The winding arbor of a clockwork toy must drive its main wheel one way and slip past it the other way, while the key is wound. This part makes that link. Seen from above, the key is wound clockwise and the arbor drives the wheel anticlockwise.

It sits on the arbor under the wheel and is staked there. The arbor is 4.0 mm across with two flats 3.0 mm apart. The wheel's underside, our datum, runs 0.05 mm above the seat's shoulder. The wheel is 0.7 mm thick, with a disc just above it. It has twelve windows on a 6.3 mm radius, each 2.2 mm radially and 1.8 mm along the circle.

Below, the frame's floor is 1.3 mm under the datum. A pinion's tips come within 8.9 mm of the arbor's axis.

The spring's torque reaches 78 N mm. Winding should click lightly and last for thousands of turns. We build 50,000 toys a year, with one of these in each.

Three clicks in twelve windows all engage together, so the push on the arbor is balanced. At 78 N mm and 6.3 mm radius they share 12.4 N, about 4 N each.

Each tip has to rise and fall by 0.6 mm. A straight tongue from hub to window would be only 3 mm long, and at 0.3 mm thick it would be strained by 3 × 0.3 × 0.6/(2 × 3²) = 3%. The arms therefore curl round the hub, with about 12 mm of free length, and still stay within 8.1 mm of the axis, clear of the pinion.

The plate is blanked from 0.3 mm stainless spring strip, and the tips are turned up by 22°. They end square to the circle to push on the window's edge, and stop 0.1 mm short of the wheel's upper face. At 1.6 mm wide they have 0.3 mm of room on each side.

A flatted hole in the 6.8 mm hub takes the arbor's drive.

CAD program (CadQuery, mm):

```python
"""Ratchet plate. z runs up the arbor from the plate's underside, which lies 0.35 mm below the wheel's underside."""

from math import cos, hypot, radians, sin
import cadquery as cq

PLAY = 0.1  # the flatted hole is larger than the arbor by half of this
FLATS_D = 4
FLATS_W = 3
RATCHET_T, RATCHET_HUB_D, CLICKS, CLICK_R, CLICK_W, ARM_R, ARM_ARC = 0.3, 6.8, 3, 6.3, 1.6, 4, 190
CLICK_FLAT, CLICK_BEND, CLICK_ANGLE, CLICK_TIP = 0.4, 1.2, 22, 1.5


def polar(r, angle):
    return r * cos(radians(angle)), r * sin(radians(angle))


def flatted(d, height, play=0):
    section = cq.Workplane("XY").rect(2 * d, FLATS_W + play).extrude(height)
    return cq.Workplane("XY").circle((d + play) / 2).extrude(height).intersect(section)


CLICK_REACH = CLICK_FLAT + (CLICK_BEND + RATCHET_T) * sin(radians(CLICK_ANGLE)) + CLICK_TIP * cos(radians(CLICK_ANGLE))


def ratchet_outline():
    """The flat part of the ratchet plate: a hub, and spiral arms that end where their tips turn up. A tip ends square to its circle."""
    inner, outer = ARM_R - CLICK_W / 2, ARM_R + CLICK_W / 2
    arm = (
        cq.Workplane("XY", origin=(CLICK_R - ARM_R, -CLICK_REACH, 0))
        .moveTo(*polar(outer, -ARM_ARC))
        .threePointArc(polar(outer, -ARM_ARC / 2), polar(outer, 0))
        .lineTo(*polar(inner, 0))
        .threePointArc(polar(inner, -ARM_ARC / 2), polar(inner, -ARM_ARC))
        .close()
        .extrude(RATCHET_T)
    )
    plate = cq.Workplane("XY").circle(RATCHET_HUB_D / 2).extrude(RATCHET_T)
    for i in range(CLICKS):
        plate = plate.union(arm.rotate((0, 0, 0), (0, 0, 1), i * 360 / CLICKS))
    plate = (
        plate.edges("|Z")
        .filter(lambda e: hypot(e.Center().x, e.Center().y) < CLICK_R - CLICK_W)
        .fillet(RATCHET_T)
    )
    return plate.cut(flatted(FLATS_D, RATCHET_T, PLAY / 2))


# drawn about the centre of the bend
tip = (
    cq.Workplane("YZ", origin=(CLICK_R, CLICK_FLAT - CLICK_REACH, CLICK_BEND + RATCHET_T))
    .moveTo(-CLICK_FLAT, -CLICK_BEND - RATCHET_T)
    .hLine(CLICK_FLAT)
    .threePointArc(
        polar(CLICK_BEND + RATCHET_T, CLICK_ANGLE / 2 - 90),
        polar(CLICK_BEND + RATCHET_T, CLICK_ANGLE - 90),
    )
    .polarLine(CLICK_TIP, CLICK_ANGLE)
    .polarLine(RATCHET_T, CLICK_ANGLE + 90)
    .lineTo(*polar(CLICK_BEND, CLICK_ANGLE - 90))
    .threePointArc(polar(CLICK_BEND, CLICK_ANGLE / 2 - 90), (0, -CLICK_BEND))
    .hLine(-CLICK_FLAT)
    .close()
    .extrude(CLICK_W / 2, both=True)
)

ratchet = ratchet_outline()
for i in range(CLICKS):
    ratchet = ratchet.union(tip.rotate((0, 0, 0), (0, 0, 1), i * 360 / CLICKS))

result = ratchet
```
